Design the upper housing half that fixes a lock's gearmotor to its panel and closes the gear room. The datum is the seating face, z = 0, in the middle of four M3 screws on 40.6 x 8.5 mm; the slot is 16.6 mm wide and the length at most 52 mm.

A deck rim of 32.2 x 14.2 mm, with ribs 0.13 mm proud, bears upward at z = 1.3. Two 1 mm pins end at z = 8.75, at x = -1.2 and 5.4; the gear hubs on them end at z = 7.2 and 7.6 and need 0.2 mm of float. The hub at x = -1.2 lies in an 8.4 mm hollow in the top of an 11 mm wheel, whose rim rises to z = 7.6. A 12.6 mm wheel turns at x = -9.4 up to z = 6.1. Above it a knurled bush, 5.6 mm across with a 6.5 x 0.4 mm flange at its lower end, guides the output shaft and carries 44 N. A pinion turns above z = 10.3. Four 1.4 x 10 mm screws with 2 mm heads, at x = ±15.3, y = ±6.3, must reach z = -3.5. Indoor use; 200,000 a year.

Everything here hangs on holding the bush and both pin tops in line, so their seats are formed by one side of the mould, in glass-filled nylon that shrinks little.

- The ears are 2.5 mm thick, with 3.2 mm holes. Between the holes they are cored to 1.2 mm, like the walls.
- The bush seat is 5.54 mm, 0.06 mm tight, in a neck 8 mm across. The neck ends at z = 10, which leaves 0.3 mm under the pinion.
- The pin seats are 1.01 mm with 0.25 mm funnels, because the cover has to find both pins blind. Their bosses end 0.2 mm above the hubs and so set the float.
- The straight end wall would leave less than 0.1 mm beside the 12.6 mm wheel. It is hollowed to a round that gives about 0.3 mm and still leaves 0.9 mm of wall.
- The screw heads sit in wells 2.2 mm across and 3 mm deep, so that 10 mm screws reach their threads.

CAD program (CadQuery, mm):

```python
"""Upper case. Origin in the middle of the seam, which is level with the seating face.
CASE_H and the heights named ..._Z are measured from the gearmotor's underside, 14 mm lower."""

from math import radians, tan
import cadquery as cq

CASE_L, CASE_W, CASE_H = 34, 16, 23.5
CORNER_R, EDGE_R = 1, 0.2
SEAM_Z = 14
LIP, REBATE = 0.8, 1.3  # wall beside the deck's rim, and the depth of the rim's seat in each half
WALL = 1.2
DRAFT = 0.5  # degrees
SHUT_OFF = 5  # degrees, on the sides of the ear pockets, the neck's recess and the bush flange's seat
LEAD_IN = 0.3
EAR_SPAN, EAR_T = 46.5, 2.5
MOUNT_X, MOUNT_Y, MOUNT_D = 40.6, 8.5, 3.2  # four clearance holes for M3 screws
EAR_POCKET_L, EAR_POCKET_W = 4, 3.2  # cored out between the holes, underneath
NECK_D, NECK_H, MOAT_D, MOAT_DEPTH = 8, 0.5, 10.2, 0.5  # the neck stands in a shallow round recess
MOAT_PAD = 0.15  # thickens the top under that recess
PANEL_X, PANEL_L, PANEL_W, PANEL_DEPTH = 2.8, 4.4, 11.2, 0.2
DIMPLE_Z, DIMPLE_D, DIMPLE_DEPTH = 21.2, 1, 0.1  # in the middle of the near wall
SCREWS_X, SCREWS_Y = 30.6, 12.6
WELL_D, WELL_DEPTH = 2.2, 3  # the case screws' heads sit in these
POST_R = 1.6  # corner posts
RIB = 0.9
ROOM_L, ROOM_W = CASE_L - 2 * WALL, CASE_W - 2 * WALL
SEAT_L, SEAT_W = CASE_L - 2 * LIP, CASE_W - 2 * LIP
CEILING_Z = CASE_H - WALL
CASE_CLEAR_D = 1.55
STAGE_1 = 0.3, 8, 36
STAGE_3 = 0.3, 9, 35
STAGE_4 = 0.4, 11, 30
FORM_3 = 0.3, 1.35, 0.9
FORM_4 = 0.15, 1.3, 0.75
FACE_1, FACE_2, FACE_3, FACE_4 = 0.8, 1.1, 1, 2  # widths of the wheels
END_FLOAT = 0.2
FIRST_GAP, GEAR_GAP = 0.6, 0.5  # between wheels that overlap: end float, tilt and the heights' tolerances
RIM_GAP = 0.35  # between a wheel's tips and the case
OUTPUT_X = -9.4
MIDDLE_X = OUTPUT_X + STAGE_4[0] * (STAGE_4[1] + STAGE_4[2]) / 2
MOTOR_X = MIDDLE_X + STAGE_1[0] * (STAGE_1[1] + STAGE_1[2]) / 2
PIN_TOP_Z, PIN_END_GAP = 22.75, 0.1
COVER_SEAT_D, PIN_LEAD_IN = 1.01, 0.25
COVER_BOSS_D = 2
DECK_Z, DECK_T = SEAM_Z, 0.8  # its underside is the motor's seat
THRUST_PAD = 0.3
DECK_TOP_Z = DECK_Z + DECK_T
FIRST_Z = DECK_TOP_Z + THRUST_PAD
SECOND_Z = FIRST_Z + FACE_1 + FIRST_GAP
THIRD_Z = SECOND_Z + FACE_2 + GEAR_GAP
THIRD_WHEEL_Z = THIRD_Z + FACE_4 + GEAR_GAP
GEARS_TOP_Z = THIRD_WHEEL_Z + FACE_3
WEB_DEPTH = 0.4
THIRD_HUB_Z = GEARS_TOP_Z - WEB_DEPTH
BUSH_D = 5.6
BUSH_FLANGE_D = 6.5
BUSH_FLANGE_T = 0.4
BUSH_PRESS = 0.06
BUSH_Z = CEILING_Z - MOAT_PAD


def lean(height, angle=DRAFT):
    """How far a drafted wall moves over its height."""
    return height * tan(radians(angle))


def turned(*corners):
    """The solid of revolution about z of an outline of (radius, z) corners."""
    return cq.Workplane("XZ").polyline(corners).close().revolve(360, (0, 0, 0), (0, 1, 0))


def core_pin(diameter, mouth, end, lead_in=0.0, draft=DRAFT):
    """A moulded hole along z from its mouth to its end, with draft and a chamfered mouth."""
    radius, way = diameter / 2, 1 if end > mouth else -1
    rim = [(radius + lead_in, mouth), (radius, mouth + way * lead_in)] if lead_in else [(radius, mouth)]
    return turned((0, mouth), *rim, (radius - lean(abs(end - mouth), draft), end), (0, end))


def rounded_block(length, width, radius, height, taper):
    """A drafted block on the seam with rounded corners."""
    outline = cq.Sketch().rect(length, width).vertices().fillet(radius)
    return cq.Workplane("XY").placeSketch(outline).extrude(height, taper=taper)


def four(tool, x_spacing, y_spacing):
    """A tool repeated at the corners of a rectangle."""
    return (
        cq.Workplane("XY")
        .rarray(x_spacing, y_spacing, 2, 2)
        .eachpoint(lambda loc: tool.val().moved(loc))
    )


def tip_radius(module, teeth, addendum):
    return module * (teeth / 2 + addendum)


def wheel_radius(stage, form):
    return tip_radius(stage[0], stage[2], form[2])


def case_room(depth):
    """The hollow of a case half, from its open face along +z, with the rebate that takes the deck's rim."""
    post = turned((0, 0), (POST_R, 0), (POST_R + lean(depth), depth), (0, depth))
    return (
        cq.Workplane("XY")
        .rect(ROOM_L, ROOM_W)
        .extrude(depth, taper=DRAFT)
        .faces(">Z")
        .edges()
        .fillet(LEAD_IN)
        .union(cq.Workplane("XY").rect(SEAT_L, SEAT_W).extrude(REBATE))
        .union(
            cq.Workplane("XY")
            .rect(SEAT_L + 2 * LEAD_IN, SEAT_W + 2 * LEAD_IN)
            .extrude(LEAD_IN, taper=45)
        )
        .cut(four(post, SCREWS_X, SCREWS_Y))
    )


def cover_boss(gear_top):
    """A cone under the upper case's ceiling that ends the end float above a gear's hub."""
    end, ceiling = gear_top + END_FLOAT - SEAM_Z, CEILING_Z - SEAM_Z
    return turned((0, end), (COVER_BOSS_D / 2, end), (COVER_BOSS_D / 2 + ceiling - end, ceiling), (0, ceiling))


height, ceiling = CASE_H - SEAM_Z, CEILING_Z - SEAM_Z
seat_end, pad, neck_top = PIN_TOP_Z + PIN_END_GAP - SEAM_Z, BUSH_Z - SEAM_Z, height + NECK_H

# Ears
ear_pocket = rounded_block(EAR_POCKET_L, EAR_POCKET_W, CORNER_R / 2, EAR_T - WALL, SHUT_OFF)
case = (
    rounded_block(EAR_SPAN, CASE_W, CORNER_R, EAR_T, DRAFT)
    .faces(">Z")
    .edges()
    .fillet(EDGE_R)
    .cut(four(core_pin(MOUNT_D + 2 * lean(EAR_T), EAR_T, 0, EDGE_R), MOUNT_X, MOUNT_Y))
    .cut(ear_pocket.translate((-MOUNT_X / 2, 0, 0)))
    .cut(ear_pocket.translate((MOUNT_X / 2, 0, 0)))
)

# Body
dimple = (
    core_pin(DIMPLE_D + 2 * DIMPLE_DEPTH, -DIMPLE_DEPTH, DIMPLE_DEPTH, draft=45)
    .rotate((0, 0, 0), (1, 0, 0), -90)
    .translate((0, lean(DIMPLE_Z - SEAM_Z) - CASE_W / 2, DIMPLE_Z - SEAM_Z))
)
case = (
    case.union(rounded_block(CASE_L, CASE_W, CORNER_R, height, DRAFT))
    .faces(">Z")
    .edges()
    .fillet(EDGE_R)
    .cut(dimple)
)

# Neck and marking panel
moat = core_pin(MOAT_D, height, height - MOAT_DEPTH, draft=SHUT_OFF)
neck = core_pin(NECK_D + 2 * lean(MOAT_DEPTH + NECK_H, 2), height - MOAT_DEPTH, neck_top, draft=2)
panel = cq.Workplane("XY", origin=(PANEL_X, 0, height)).rect(PANEL_L, PANEL_W).extrude(-PANEL_DEPTH)
case = (
    case.cut(moat.translate((OUTPUT_X, 0, 0)))
    .union(neck.translate((OUTPUT_X, 0, 0)))
    .faces(">Z")
    .edges()
    .fillet(EDGE_R / 2)
    .cut(panel)
)

# Gear room, its end wall relieved for the output wheel
relief = core_pin(2 * (wheel_radius(STAGE_4, FORM_4) + RIM_GAP), REBATE, THIRD_WHEEL_Z + GEAR_GAP - SEAM_Z)
case = case.cut(case_room(ceiling)).cut(relief.translate((OUTPUT_X, 0, 0)))

# Pin bosses: the one at MOTOR_X is cut back from the 11 mm wheel's rim, and the one at MIDDLE_X reaches into the hollow in that wheel's top
rim_relief = core_pin(2 * wheel_radius(STAGE_3, FORM_3) + RIM_GAP, GEARS_TOP_Z - SEAM_Z, pad)
case = (
    case.union(cover_boss(GEARS_TOP_Z).translate((MOTOR_X, 0, 0)))
    .cut(rim_relief.translate((MIDDLE_X, 0, 0)))
    .union(cover_boss(THIRD_HUB_Z).translate((MIDDLE_X, 0, 0)))
)
for x, gear_top in ((MOTOR_X, GEARS_TOP_Z), (MIDDLE_X, THIRD_HUB_Z)):
    pin_seat = core_pin(COVER_SEAT_D, gear_top + END_FLOAT - SEAM_Z, seat_end, PIN_LEAD_IN, draft=0)
    case = case.cut(pin_seat.translate((x, 0, 0)))

# Bush seat
bush_pad = turned((0, pad), (MOAT_D / 2 + LEAD_IN, pad), (MOAT_D / 2 + RIB, ceiling), (0, ceiling))
flange_seat = core_pin(BUSH_FLANGE_D + 0.25, pad, pad + BUSH_FLANGE_T, draft=SHUT_OFF)
bush_bore = core_pin(BUSH_D - BUSH_PRESS, pad + BUSH_FLANGE_T, neck_top, EDGE_R, draft=0)
case = (
    case.union(bush_pad.translate((OUTPUT_X, 0, 0)))
    .cut(flange_seat.translate((OUTPUT_X, 0, 0)))
    .cut(bush_bore.translate((OUTPUT_X, 0, 0)))
)

# Screw wells
well = core_pin(WELL_D + 2 * lean(WELL_DEPTH), height, height - WELL_DEPTH)
clearance = core_pin(CASE_CLEAR_D + 2 * lean(height - WELL_DEPTH), 0, height - WELL_DEPTH)
case = case.cut(four(well, SCREWS_X, SCREWS_Y)).cut(four(clearance, SCREWS_X, SCREWS_Y))

result = case
```
